This is the air-driven soft finger of a fruit gripper. Blown up to 0.95 bar, it must curl toward its pad and press a mandarin with at least 1 N, 92 mm below the holder's top; vented, it must straighten to within 10°. Distances run down the finger from that top.

The holder has an 18 mm bore from 17 to 24 mm, widening to 19.2 mm at 26 mm, and a half skirt behind the finger down to 33 mm. A plug with 15 mm barbs reaches down to 25 mm; its waist, from 17 to 19 mm, is 13.3 mm across.

Seven rigid half rings, 5 mm wide with a 9.4 mm inner radius, stand every 9 mm from 39 mm on, centred 6.5 mm behind the pad's face and, at the root, 1.5 mm behind the holder's axis. Each leg ends 0.5 mm in front of that centre, in a hook that stands 0.6 mm inward. A strip that bends but can't stretch, 19 x 2 x 68.5 mm, forms the pad and ends 1.5 mm short of the fingertip.

Width is limited to 25 mm and length to 110 mm. It touches food and should last 500,000 grips. We use 300 a year.

I mould it from food-grade silicone, Shore 30 A, directly onto the half rings. The shell is open on the pad side, so the core comes out that way. It is moulded in mid-curl, then pressed straight while the strip is bonded in.

The chamber starts at 37.5 mm. Between rings the back folds in to 7.5 mm radius with a 1.8 mm wall; these folds open as it curls. Inside each rib a lobe of 7.2 mm radius gives the air more leverage about the strip. The mean moment is 82 N mm per bar. After 0.25 bar spent on curling, 0.7 × 82 / 54.5 mm gives about 1.05 N, to be measured.

A 2 mm deep rebate covers the strip's edges, and a 10 mm deep slot in the root takes its end.

The neck is 18 mm outside and 14 mm inside, so the barbs squeeze it. A bead, bored to 12.5 mm, hooks behind the first barb.

The part in FreeCAD (millimetres):

```python
"""Finger."""

import math
import FreeCAD as App
import Part
from FreeCAD import Vector

SPINE = 1.5  # behind the holder's axis
WIDTH, SIDE = 22, 6.5  # SIDE: from the spine to the pad's face
BANDS = 7
BAND_PITCH = 9
BAND_FIRST = 39
BAND_W = 5
BAND_T = 1.6
BAND_S = [BAND_FIRST + k * BAND_PITCH for k in range(BANDS)]
ROOT_END, TIP = 34.5, BAND_S[-1] + 7.5
CURL = [(ROOT_END, BAND_S[4], 180), (BAND_S[4], BAND_S[-1], 58)]  # from, to, radius of the spine as it grips
FOLD_R, RIB_R, FOLD_BLEND = 7.5, WIDTH / 2 - BAND_T, 0.6
TIP_DEPTH, EDGE_R = 10.2, 1.2
LIP, LIP_R, LIP_BLEND, LIP_LAND = 13, 3.6, 2.5, 0.3  # the root lip's front from the holder's axis, its rounding, and its blend into the pad
BAND_LEG, HOOK, HOOK_L = 0.5, 0.6, 1.4  # the silicone is moulded round a hook on each leg of a band
WALL, FLOOR = 1.8, 4.5  # the chamber's wall, and the rim on which the strain limiter lies
LOBE_R, LOBE_BACK, LOBE_W, LOBE_EDGE = 7.2, 1, 2, 0.5  # the chamber's lobe in each rib
CHAMBER_S, DUCT_D = (37.5, TIP - 3.5), 3  # above the chamber the root is solid, but for the air duct
NECK_D, NECK_BORE, NECK_TOP, NECK_FLOOR = 18, 14, 17, 25.5
BEAD_BORE, BEAD_L = 12.5, 2  # the neck's rim hooks behind the plug's first barb
LIMITER_W, LIMITER_T = 19, SIDE - FLOOR  # it lies in a rebate, which seals its cut edges
LIMITER_S = (27.5, TIP - 1.5)  # its upper end slides in a slot in the root: 10 deep as moulded, 6 deep with the finger pressed straight, as the strip is bonded in
FABRIC_X = FLOOR + LIMITER_T / 2  # the plane that keeps its length
HOLDER_L = 26
SKIRT_L = 7
MOUTH_D = 19.2
LEAD_IN = 0.5


def shift(x, y, z):
    return App.Placement(Vector(x, y, z), App.Rotation())


def station(s):
    """The frame on the spine, s down the finger: x toward the pad, z back toward the root."""
    place = shift(-SPINE, 0, -min(s, ROOT_END))
    for start, end, radius in CURL:
        turn = math.degrees(min(max(s - start, 0), end - start) / radius)
        bend = App.Placement(Vector(0, 0, 0), App.Rotation(Vector(0, 1, 0), -turn))
        place = place * shift(radius, 0, 0) * bend * shift(-radius, 0, 0)
    return place * shift(0, 0, -max(s - CURL[-1][1], 0))


def on_finger(s, x=0, y=0):
    return station(s).multVec(Vector(x, y, 0))


def at_station(shape, s):
    return shape.transformed(station(s).toMatrix())


def nearest(shapes, point):
    vertex = Part.Vertex(point)
    return min(shapes, key=lambda shape: shape.distToShape(vertex)[0])


def along_spine(section, first, last):
    """Runs a section down the finger: extruded where the spine is straight, revolved where it curls."""
    pieces = []
    for start, end, radius in [(0, ROOT_END, None), *CURL, (CURL[-1][1], math.inf, None)]:
        start, end = max(start, first), min(end, last)
        if end > start and radius:
            angle = math.degrees((end - start) / radius)
            pieces.append(at_station(section, start).revolve(on_finger(start, radius), Vector(0, -1, 0), angle))
        elif end > start:
            down = station(start).Rotation.multVec(Vector(0, 0, start - end))
            pieces.append(at_station(section, start).extrude(down))
    run = pieces[0]
    for piece in pieces[1:]:
        run = run.fuse(piece)
    return run.removeSplitter()


def slab(section, thickness):
    """A section thickened evenly to both sides of its plane."""
    return section.translated(Vector(0, 0, -thickness / 2)).extrude(Vector(0, 0, thickness))


def d_section(radius, front, centre=0):
    """A half round toward the back, with straight sides forward to x = front."""
    left, right = Vector(centre, radius, 0), Vector(centre, -radius, 0)
    back = Part.Arc(left, Vector(centre - radius, 0, 0), right).toShape()
    sides = Part.makePolygon([right, Vector(front, -radius, 0), Vector(front, radius, 0), left])
    return Part.Face(Part.Wire([back, *sides.Edges]))


def strip_section(back, front, width):
    y = width / 2
    corners = [(back, -y), (front, -y), (front, y), (back, y), (back, -y)]
    return Part.Face(Part.makePolygon([Vector(a, b, 0) for a, b in corners]))


def corner_section(side):
    """What the rounding takes off one long edge of the pad."""
    x, y = SIDE - EDGE_R, WIDTH / 2 - EDGE_R
    half = EDGE_R * math.sqrt(0.5)
    start, end = Vector(SIDE, side * y, 0), Vector(x, side * WIDTH / 2, 0)
    rounding = Part.Arc(start, Vector(x + half, side * (y + half), 0), end).toShape()
    outer = side * (WIDTH / 2 + EDGE_R)
    around = Part.makePolygon([end, Vector(x, outer, 0), Vector(SIDE + 1, outer, 0), Vector(SIDE + 1, side * y, 0), start])
    return Part.Face(Part.Wire([rounding, *around.Edges]))


def band_room(outer=WIDTH / 2):
    room = slab(d_section(outer, BAND_LEG), BAND_W).cut(slab(d_section(RIB_R, BAND_LEG), BAND_W))
    for side in (1, -1):
        hook = Part.makeBox(HOOK_L, 2 * HOOK, BAND_W, Vector(BAND_LEG - HOOK_L, side * RIB_R - HOOK, -BAND_W / 2))
        hook = hook.makeFillet(HOOK / 2, [e for e in hook.Edges if e.BoundBox.ZLength > BAND_W / 2])
        room = room.fuse(hook)
    return room.removeSplitter()


def bellows():
    """The folds with the seven ribs, blended where they meet."""
    back = along_spine(d_section(FOLD_R, FLOOR), HOLDER_L + SKIRT_L, BAND_S[-1])
    rib = slab(d_section(RIB_R, FLOOR), BAND_W)
    back = back.multiFuse([at_station(rib, s) for s in BAND_S]).removeSplitter()
    roots = [station(s).multVec(Vector(-FOLD_R, 0, z)) for s in BAND_S for z in (BAND_W / 2, -BAND_W / 2)][:-1]
    return back.makeFillet(FOLD_BLEND, [nearest(back.Edges, root) for root in roots])


def finger_outside():
    last_rib = BAND_S[-1] + BAND_W / 2
    body = along_spine(strip_section(0, SIDE, WIDTH), ROOT_END, last_rib)
    body = body.fuse(bellows()).removeSplitter()
    body = body.fuse(along_spine(d_section(WIDTH / 2, SIDE, WIDTH / 2 - TIP_DEPTH), last_rib, TIP)).removeSplitter()
    end = nearest(body.Faces, on_finger(TIP + 1, -3))
    pad_edge = nearest(end.Edges, on_finger(TIP, SIDE))
    body = body.makeFillet(EDGE_R, [e for e in end.Edges if not e.isSame(pad_edge)])
    for side in (1, -1):  # the pad's long edges
        body = body.cut(along_spine(corner_section(side), CHAMBER_S[0], TIP + 1))
    room = band_room(WIDTH / 2 + 1)
    for s in BAND_S:  # room of the bands' legs and hooks
        body = body.cut(at_station(room, s))
    body = body.removeSplitter()
    body = body.fuse(root_lip()).removeSplitter()
    neck = Part.makeCylinder(NECK_D / 2, HOLDER_L - NECK_TOP, Vector(0, 0, -HOLDER_L))
    neck = neck.makeChamfer(LEAD_IN, [max(neck.Edges, key=lambda e: e.CenterOfMass.z)])
    # the collar that leans on the holder's skirt
    collar = Part.makeCylinder(MOUTH_D / 2, SKIRT_L, Vector(0, 0, -HOLDER_L - SKIRT_L))
    return body.fuse(collar).fuse(neck).removeSplitter()


def root_lip():
    """The block on which the holder stands, with the round lip toward the middle of the hand."""
    y = -WIDTH / 2
    lip = Part.makeBox(SPINE + LIP, WIDTH, ROOT_END - HOLDER_L, Vector(-SPINE, y, -ROOT_END))
    lip = lip.makeFillet(LIP_R, [e for e in lip.Edges if e.BoundBox.XMin > LIP - 0.01])
    under = Vector(SIDE - SPINE + LIP_LAND + LIP_BLEND, y, -ROOT_END)
    land = on_finger(ROOT_END + LIP_BLEND, SIDE + LIP_LAND, y)
    inside = on_finger(ROOT_END + LIP_BLEND, FLOOR, y)
    # the blend's arc leaves the block's underside tangentially
    chord = land - under
    radius = chord.Length ** 2 / (-2 * chord.z)
    centre = under - Vector(0, 0, radius)
    outward = (under - centre) + (land - centre)
    middle = centre + outward * (radius / outward.Length)
    blend = Part.Arc(under, middle, land).toShape()
    rest = Part.makePolygon([land, inside, Vector(FLOOR - SPINE, y, -ROOT_END), under])
    profile = Part.Face(Part.Wire([blend, *rest.Edges]))
    return lip.fuse(profile.extrude(Vector(0, WIDTH, 0))).removeSplitter()


def neck_socket():
    # The plug's socket, and the air duct from it to the chamber
    bead = Part.makeCylinder(BEAD_BORE / 2, BEAD_L, Vector(0, 0, -NECK_TOP - BEAD_L))
    duct = Part.makeCylinder(DUCT_D / 2, BAND_FIRST - NECK_TOP, Vector(0, 0, -BAND_FIRST))
    bore = Part.makeCylinder(NECK_BORE / 2, NECK_FLOOR - NECK_TOP - BEAD_L, Vector(0, 0, -NECK_FLOOR))
    return bead.fuse(duct).fuse(bore).removeSplitter()


def chamber():
    # One air chamber with a lobe in each rib, open toward the pad, and the strain limiter's rebate and slot
    lobe = slab(d_section(LOBE_R, FABRIC_X, -LOBE_BACK), LOBE_W)
    rims = [e for e in lobe.Edges if e.BoundBox.ZLength < LOBE_W / 2 and e.CenterOfMass.x < FLOOR - 1]
    lobe = lobe.makeFillet(LOBE_EDGE, rims)
    room = along_spine(d_section(FOLD_R - WALL, FLOOR), *CHAMBER_S)
    room = room.multiFuse([at_station(lobe, s) for s in BAND_S]).removeSplitter()
    for run in (
        along_spine(strip_section(FLOOR - 0.1, SIDE + 1, 2 * (FOLD_R - WALL)), *CHAMBER_S),
        along_spine(strip_section(FLOOR, SIDE + 1, LIMITER_W), CHAMBER_S[0], LIMITER_S[1]),
        along_spine(strip_section(FLOOR, SIDE, LIMITER_W), LIMITER_S[0], CHAMBER_S[0]),
    ):
        room = room.fuse(run).removeSplitter()
    return room


def make_finger():
    finger = finger_outside()
    for room in (chamber(), neck_socket()):
        finger = finger.cut(room)
    return finger.removeSplitter()


result = make_finger()
Part.show(result)
```
